This piece insulates the rear end of one stator tooth from its coil and holds the coil's two ends. 1.2 million a year. Sizes in mm: y from the motor's axis along the tooth, z up from the stack's end face.

- Twelve teeth, 30 degrees apart, round a 35 bore that must stay free.
- Stack: tooth 5 wide, slot from y 18.3 to 24.4. In its last 1.75 the tooth is 3.3 wide and the slot runs from y 17.9 (17.7 at the tips of the 7 wide shoe) to y 25.25, to take insulation flush with the walls. A paper liner 0.13 thick then covers it on either side of the tooth. Round ribs of 0.43 radius join the teeth at radius 26.5, at 15 degrees either side.
- Coil: 0.355 wire, building up 2.8 over the tooth's end at most.
- Two tinned pins, 0.6 across and 4.5 long, at radius 25.4 and 7.5 degrees either side, tips at z 5.5. Each takes three turns of wire.
- A circuit board rests at z 4 over the pins.
- A housing pin reaching in to y 26.5 must pass on assembly.
- About 110 °C, later buried in epoxy.

Wire tension, 110 °C and live copper ask for a stiff insulating plastic, so I mould it in flame-retardant PA6-GF30, over the two pins.

A saddle 0.8 mm thick covers the tooth's end, with its edges rounded by 0.5 mm for the wire. The coil then reaches z 3.6 at most. The outer cheek is 4 mm high, so it holds the coil in and also carries the board 0.4 mm above it. Near the bore the coil is narrower and a 3 mm cheek is enough.

Each pin stands in a notch cut down to z 2.6. That leaves 1.4 mm of bare pin under the board, and three turns need under 1.2 mm with their enamel. Below the notch, 1.6 mm of pin is held in plastic.

Skirts 0.8 mm thick, but only 0.43 to 0.6 mm along the tooth's shoe, reach 1.7 mm into the stack's wider end slots and finish flush with the slot walls. Round reliefs clear the ribs between teeth. The outer cheek ends at a radius of 26.25 mm, 0.25 mm clear of the housing pin.

The model, in FreeCAD:

```python
"""Terminal insulator. The rear insulator: the ring board lies on its outer cheek, and the coil's ends are wrapped round two pins in the cheek's notches."""

from math import cos, radians, sin, tan

import FreeCAD as App
import Part
from FreeCAD import Vector

SLOTS = 12
SHEET_T = 0.35
STATOR_BORE = 35
TOOTH_W = 5
SHOE_EDGE = 17.7
SLOT_IN = 18.3
SLOT_OUT = 24.4
RIB_AT = 26.5
RIB_R = 0.45
END_SHEETS, END_STEP, SHOE_STEP = 5, 0.85, 0.4  # at both ends of a stack the slots are this much larger, for the insulators' skirts
SKIRT_T, SKIRT_L, CAP_T, CHEEK_W, CHEEK_H, INNER_CHEEK_H = END_STEP - 0.05, END_SHEETS * SHEET_T - 0.05, 0.8, 8.2, 4, 3
REAR_CHEEK_R = 26.25
POST_H = 2.6
POST_W = 1.8
TERMINAL_R, TERMINAL_D, TERMINAL_L, TERMINAL_FOOT = 25.4, 0.6, 4.5, 1


def polar(radius, angle):
    return radius * cos(radians(angle)), radius * sin(radians(angle))


def drafted(width, y_min, y_max, height, lean):
    """A block whose walls lean in by lean over its height."""
    sections = []
    for z, inset in ((0, 0), (height, lean)):
        x, low, high = width / 2 - inset, y_min + inset, y_max - inset
        sections.append(Part.makePolygon([Vector(-x, low, z), Vector(x, low, z), Vector(x, high, z), Vector(-x, high, z), Vector(-x, low, z)]))
    return Part.makeLoft(sections, True, True)


HALF_SLOT = 180 / SLOTS
TERMINALS = [polar(TERMINAL_R, 90 + side * HALF_SLOT / 2) for side in (-1, 1)]


def slot_side(y, gap=0):
    """The point at height y that lies gap short of the slot's middle."""
    return y * tan(radians(HALF_SLOT)) - gap / cos(radians(HALF_SLOT)), y


def insulator(cheek_r):
    """A cap on the tooth between two cheeks, the outer one wider than the coil. A skirt reaches into each slot, behind the liner."""
    tooth, reach = TOOTH_W / 2, slot_side(SLOT_OUT, 0.05)[0]

    lean = INNER_CHEEK_H * tan(radians(0.6))
    bore_r = STATOR_BORE / 2 + 0.05
    inner = drafted(CHEEK_W, 0, SLOT_IN, INNER_CHEEK_H, lean)
    inner = inner.cut(Part.makeCone(bore_r, bore_r + lean, INNER_CHEEK_H))

    lean = CHEEK_H * tan(radians(0.6))
    outer = drafted(2 * reach, SLOT_OUT, SLOT_OUT + 3, CHEEK_H, lean)
    outer = outer.common(Part.makeCone(cheek_r, cheek_r - lean, CHEEK_H))

    saddle = Part.makeBox(TOOTH_W, SLOT_OUT - SLOT_IN + 0.4, CAP_T, Vector(-tooth, SLOT_IN - 0.2, 0))
    saddle = saddle.makeFillet(0.5, [e for e in saddle.Edges
                                     if e.CenterOfMass.z > CAP_T - 0.01 and abs(e.CenterOfMass.x) > tooth - 0.01])

    points = [(tooth - SKIRT_T, SLOT_IN - SHOE_STEP + 0.05), (CHEEK_W / 2, SHOE_EDGE), (CHEEK_W / 2, SLOT_IN), (tooth, SLOT_IN),
              (tooth, SLOT_OUT), (reach, SLOT_OUT), (reach, SLOT_OUT + SKIRT_T), (tooth - SKIRT_T, SLOT_OUT + SKIRT_T)]
    outline = Part.makePolygon([Vector(x, y, 0) for x, y in points + points[:1]])
    skirt = Part.Face(outline).extrude(Vector(0, 0, -SKIRT_L))
    other_skirt = skirt.mirror(Vector(0, 0, 0), Vector(1, 0, 0))

    cap = inner.multiFuse([outer, saddle, skirt, other_skirt]).removeSplitter()
    for side in (-1, 1):
        x, y = polar(RIB_AT, 90 + side * HALF_SLOT)
        cap = cap.cut(Part.makeCylinder(RIB_R + 0.1, SKIRT_L + CHEEK_H + 2, Vector(x, y, -SKIRT_L - 1)))
    return cap


def make_pin(d, length):
    """A tinned pin with a pointed tip."""
    shank = Part.makeCylinder(d / 2, length - 0.3)
    tip = Part.makeCone(d / 2, d / 2 - 0.2, 0.3, Vector(0, 0, length - 0.3))
    return shank.fuse(tip)


def terminal_pins():
    return [make_pin(TERMINAL_D, TERMINAL_L).translated(Vector(x, y, TERMINAL_FOOT)) for x, y in TERMINALS]


cap = insulator(REAR_CHEEK_R)
for x, y in TERMINALS:
    cap = cap.cut(Part.makeBox(POST_W, 4, CHEEK_H, Vector(x - POST_W / 2, y - 2, POST_H)))
for pin in terminal_pins():
    cap = cap.cut(pin)

result = cap.removeSplitter()
Part.show(result)
```
